- Job: the pivot of a tractor's lower hitch link, turning on a fixed 30 mm pin.
- The pin spans a clevis 82 mm wide inside.
- The link must be adjustable 6 mm to either side in that clevis with loose shim rings, and keep about 1 mm of total play.
- Two bushes, 30 mm bore, 34 mm outside and 30 mm long, are pressed in from the ends.
- The link's two side plates, each 12 mm thick and 36 mm apart, are fixed to it, central on its length. Their holes are cut to suit.
- Worst load on the pivot: 33 kN across the pin.
- Mud and rain. 40 a year.

Length comes first: 82 mm less 1 mm of play and 12 mm of shims leaves 69 mm. Moving shims from one end to the other shifts the link 6 mm each way. The two bushes fill 60 mm of that, at 33,000 / (30 × 60) = 18 MPa.

I turn it from thick-walled S355 tube, which welds readily to the side plates. The outside is 50 mm, which leaves an 8 mm wall round the bushes. The ends stand 4.5 mm proud of the plates, and that step takes the fillet weld.

Welding pulls the bore out of round, so it is honed to 34 mm afterwards. A 1 mm chamfer at each end leads the bushes in.

The part in CadQuery (millimetres):

```python
"""Link boss."""

import cadquery as cq

BUSH_OD = 34
BOSS_OD = 50
HANGER_GAP = 82
LINK_SHIMS = 6
LINK_BOSS = HANGER_GAP - 1 - 2 * LINK_SHIMS


def ring(bore, outside, length, lead):
    return (
        cq.Workplane("XY")
        .circle(outside / 2)
        .circle(bore / 2)
        .extrude(length)
        .faces("<Z or >Z")
        .edges(cq.selectors.RadiusNthSelector(0))
        .chamfer(lead)
    )


def make_link_boss():
    return ring(BUSH_OD, BOSS_OD, LINK_BOSS, 1)


result = make_link_boss()
```
